The outer half of a pool robot's debris basket must help hold at least 2.5 litres and lift out with 36 N when full. Coordinates start on the floor under the robot's middle: x across, y along travel, z up. A door forms the other half; they meet at y -72, and the door swings 94° about an axis at y -92.4, z 34, on 4 mm pins entering at x ±129. Two springy door tabs at z 185 to 196 must snap on at the sides. Above, a lid 354 mm wide is welded on ultrasonically, and the full basket is lifted by it. The chassis leaves x ±140 below z 126, with an end wall that slopes from y -104 at z 62 to y -142 at z 126. Two guides on its side walls, at y -84 to -87 and up to z 62, leave only x ±132. A filter felt needs a backing wall, as water is drawn outward through it. Chlorinated water, 40,000 a year.

The half has to use the room over a sloping chassis wall. A narrow well, 258 mm wide, therefore opens into a wider tray under the lid, and the front wall leans out from y -97 at z 62. ABS at 2.2 mm is injection moulded as a cup that opens toward the door, with 0.6° of draft.

Eight windows of 56 × 32 mm in the sloping wall pass the water. The bars between them are 4 and 5 mm wide and back the felt, which the flow presses against them.

A 13 mm flange is welded to the lid, and the full basket hangs from it. As drawn, the flange's face is smooth, so the ultrasonic weld has no edge at which to start melting; it would be patchy and could drop a full basket. A ridge 0.5 mm high and 1 mm wide, with a 90° crest, must be added along the middle of the flange. At the foot the corner is rounded about the hinge axis, so the door's floor can turn round it. Bosses inside the side walls take the pins. A barb on each side holds a door tab with 0.8 mm of catch: a long ramp for closing and a short one that lets go under a firm pull.

CAD program (CadQuery, mm):

```python
"""Basket."""

import math
import cadquery as cq

WALL = 3
DRAFT, LEAST_DRAFT = 1.0, 0.6
HOOD_SIDE = 212
HOOD = [(0, 281, 0, 269), (33, 276, 27, 265), (58, 264, 46, 256.5), (89, 243, 72, 237), (132, 202, 106.5, 202),
        (147, 181, 119.5, 181), (164, 146, 133, 146), (178, 101, 144.5, 101), (187, 63, 151, 63)]
CREASE_Z = 202
CREASE_STEP = 1.2
DOME_RISE, DOME_FALL = 66, 49  # rise over the crease in the middle, and its loss at the lid's side
DOME_SHAPE = [1, 0.98, 0.895, 0.69, 0.36, 0]  # share of the rise, from the ridge to the crease
RIM_X = 177
LID_LOW, LID_CORNER, LID_CORNER_Z = 145, 34, 149
BASKET_X = 129
BASKET_FRONT = 97
BASKET_KNEE = 62
BASKET_TOP_Y = 137
BASKET_WALL = 2.2
BASKET_INSET = 6.2
BASKET_FLANGE = 13
BASKET_SEAM = -72
DOOR_GAP = 0.15
DOOR_PIVOT = (-92.4, 34)
DOOR_HEEL = 4.6
DOOR_PIN = (4, 12)
DOOR_TAB = (-104, 185, 196)
DOOR_BARB = (-98, -93, 190.5, 0.8)


def tan(degrees):
    return math.tan(math.radians(degrees))


def polar(r, degrees, centre=(0, 0)):
    return centre[0] + r * math.cos(math.radians(degrees)), centre[1] + r * math.sin(math.radians(degrees))


def at_x(x):
    """Workplane with coordinates (y, z); it looks along +x."""
    return cq.Workplane("YZ", origin=(x, 0, 0))


def at_y(y):
    """Workplane with coordinates (x, z); it looks along -y."""
    return cq.Workplane("XZ", origin=(0, y, 0))


def at_z(z):
    return cq.Workplane("XY", origin=(0, 0, z))


def shifted(points, by):
    """The points moved to the left of their run by a distance."""
    points = [cq.Vector(*p) for p in points]
    ways = [(b - a).normalized() for a, b in zip(points, points[1:])]
    out = []
    for p, before, after in zip(points, ways[:1] + ways, ways + ways[-1:]):
        way = (before + after).normalized()
        reach = by / way.dot(before)
        out.append((p.x - way.y * reach, p.y + way.x * reach))
    return out


def both_sides(half):
    """A curve that starts on the axis, with its mirror image before it."""
    return [(-u, v) for u, v in half[:0:-1]] + list(half)


def skin(wires, ruled=False):
    return cq.Workplane(obj=cq.Solid.makeLoft(wires, ruled))


def arch(x):
    """Half of the robot's outer arch at x, from the ridge down."""
    share = (x / HOOD_SIDE) ** 2
    return [(y0 + (y1 - y0) * share, z0 + (z1 - z0) * share) for y0, z0, y1, z1 in HOOD]


def dome_z(x, y):
    """Height of the robot's domed top, of which the lid is a part."""
    place = min(abs(y) / arch(x)[4][0] * 5, 4.999)
    k, t = int(place), place % 1
    share = DOME_SHAPE[k] * (1 - t) + DOME_SHAPE[k + 1] * t
    return CREASE_Z + (DOME_RISE - DOME_FALL * (x / RIM_X) ** 2) * share


def dome_section(x, depth):
    band = arch(x)[4:8]
    top = [(y, dome_z(x, y)) for y in (band[0][0] * k / 5 for k in range(5))]
    run = shifted(both_sides(top + band), -depth)
    front = [(y - CREASE_STEP, z) for y, z in run[:3]] + [run[3]]
    rear = [(y + CREASE_STEP, z) for y, z in run[-3:]]
    return (
        at_x(x)
        .spline(front)
        .spline(run[4:-3], parameters=list(range(11)), includeCurrent=True)
        .spline(rear, includeCurrent=True)
        .close()
        .val()
    )


def dome(depth):
    """All that lies more than depth under the dome and, below the crease, under the lids' fronts, which stand a step proud."""
    return skin([dome_section(x, depth) for x in (-190, -95, 0, 95, 190)])


def lid_outline(y, depth=0, top=290):
    """The lid's U-shaped outline, drawn in by depth."""
    r = LID_CORNER - depth
    corner = (RIM_X - LID_CORNER, LID_CORNER_Z + LID_CORNER)
    slope = math.degrees(math.atan(2 * (LID_CORNER_Z - LID_LOW) / corner[0]))
    foot, middle, rise = (polar(r, a, corner) for a in (slope - 90, -45, -DRAFT))
    head = (rise[0] + (top - corner[1]) * tan(0.6), top)

    def flip(p):
        return -p[0], p[1]

    return (
        at_y(y)
        .moveTo(*flip(foot))
        .threePointArc((0, LID_LOW + depth), foot)
        .threePointArc(middle, rise)
        .lineTo(*head)
        .lineTo(*flip(head))
        .lineTo(*flip(rise))
        .threePointArc(flip(middle), flip(foot))
        .close()
        .val()
    )


def lid_prism(y0, y1, depth0, depth1):
    return skin([lid_outline(y0, depth0), lid_outline(y1, depth1)], True)


def slope_plane(depth=0):
    """The sloping outer wall as a workplane, from its knee up; it looks out of the basket."""
    plane = cq.Plane((0, -BASKET_FRONT, BASKET_KNEE), (1, 0, 0), (0, BASKET_KNEE - LID_CORNER_Z, BASKET_FRONT - BASKET_TOP_Y))
    return cq.Workplane(plane).workplane(offset=-depth)


def basket_body(depth=0, back=BASKET_SEAM):
    """The outer half of a basket: a well under a wide tray whose outline is the lid's. It opens toward the door."""
    top = 300
    front, floor = depth - BASKET_FRONT, DOOR_PIVOT[1] - DOOR_HEEL + depth
    slope = slope_plane(depth).plane
    knee, brow = (slope.toWorldCoords((0, v)) for v in (-0.22 * depth, 112))
    if depth:
        rear, heel = floor - 0.3, floor
    else:
        rear, heel = (floor + (y - DOOR_PIVOT[0]) * tan(LEAST_DRAFT) for y in (back + 1, front))
    profile = (
        at_x(-180)
        .polyline([(back + 1, rear), (front, heel), (front, knee.z), (brow.y, brow.z), (brow.y, top), (back + 1, top)])
        .close()
        .extrude(360)
        .edges(cq.selectors.NearestToPointSelector((0, front, heel)))
        .fillet(DOOR_HEEL - depth)
    )
    d0, d1 = (depth + (BASKET_SEAM - y) * tan(LEAST_DRAFT) for y in (back, -175))
    x0, x1 = BASKET_X - d0, BASKET_X - d1
    well = at_z(10).polyline([(-x1, -175), (x1, -175), (x0, back), (-x0, back)]).close().extrude(160)
    tray = lid_prism(back, -175, BASKET_INSET + d0, BASKET_INSET + d1)
    return well.intersect(profile).union(tray)


def under_lid(depth):
    return dome(depth).union(cq.Workplane("XY").box(280, 105, 100, centered=False).translate((-140, -145, 20)))


def basket_mouth():
    """The opening under the lid, inside the flange that is welded to it."""
    return lid_prism(-60, -175, BASKET_INSET + BASKET_FLANGE, BASKET_INSET + BASKET_FLANGE + 115 * tan(LEAST_DRAFT))


def basket_gap():
    """Behind a short strip, the floor is the door's."""
    return (
        cq.Workplane("ZX", origin=(0, DOOR_PIVOT[0] + 3.9, 26))
        .rect(16, 2 * (BASKET_X - BASKET_WALL - 0.17))
        .extrude(30, taper=-LEAST_DRAFT)
    )


def slope_windows():
    outlines = slope_plane(-1).center(0, 46.5).rarray(60, 37, 4, 2).rect(52, 28).offset2D(2)
    return cq.Compound.makeCompound([cq.Solid.extrudeLinear(w, [], cq.Vector(0, 5, 0)) for w in outlines.vals()])


TRAY_X = RIM_X - BASKET_INSET  # the tray's side, at the seam


def door_barb(side):
    """The door rides over its long ramp, and lets go of the short one at a pull of 40 N."""
    front, back, low, catch = DOOR_BARB
    root, tip = TRAY_X - 0.8, TRAY_X + DOOR_GAP + (BASKET_SEAM - front) * tan(LEAST_DRAFT) + catch
    profile = [(root, front - (tip - root) / tan(50) + catch), (tip, front + catch), (tip, front + catch + 0.6), (root, back + 1)]
    return at_z(low).polyline([(side * x, y) for x, y in profile]).close().extrude(DOOR_TAB[2] - low - 0.5)


(y, z), (d, long) = DOOR_PIVOT, DOOR_PIN
relief = [(BASKET_SEAM - 1, z - DOOR_HEEL), (BASKET_SEAM, z + 2), (BASKET_SEAM + 1, z + 2), (BASKET_SEAM + 1, z - DOOR_HEEL)]  # for the door's swing
basket = (
    basket_body()
    .intersect(under_lid(WALL + 0.03))
    .cut(basket_body(BASKET_WALL, -60).intersect(under_lid(WALL + BASKET_WALL)))
    .cut(basket_mouth())
    .cut(basket_gap())
    .cut(at_x(-140).polyline(relief).close().extrude(280))
    .cut(slope_windows())
    .union(at_y(1 - BASKET_FRONT).center(0, 47).rect(2 * BASKET_X - 2, 2).extrude(3.4, taper=DRAFT))
    .union(at_y(1 - BASKET_FRONT).center(0, 43).rect(2, 8).extrude(3.3, taper=DRAFT))
)
for side in (1, -1):  # bosses for the door's pins, and barbs for its tabs
    boss = (
        at_y(y + 3.9)
        .center(side * (BASKET_X - (long + 1.2) / 2), z + 0.5)
        .rect(long - 1.2, 7)
        .extrude(7, taper=-LEAST_DRAFT)
    )
    pin = cq.Workplane("YZ", origin=(side * BASKET_X, y, z)).circle(d / 2).extrude(-side * (long - 1.5))
    basket = basket.union(boss).cut(pin).union(door_barb(side))

result = basket
```
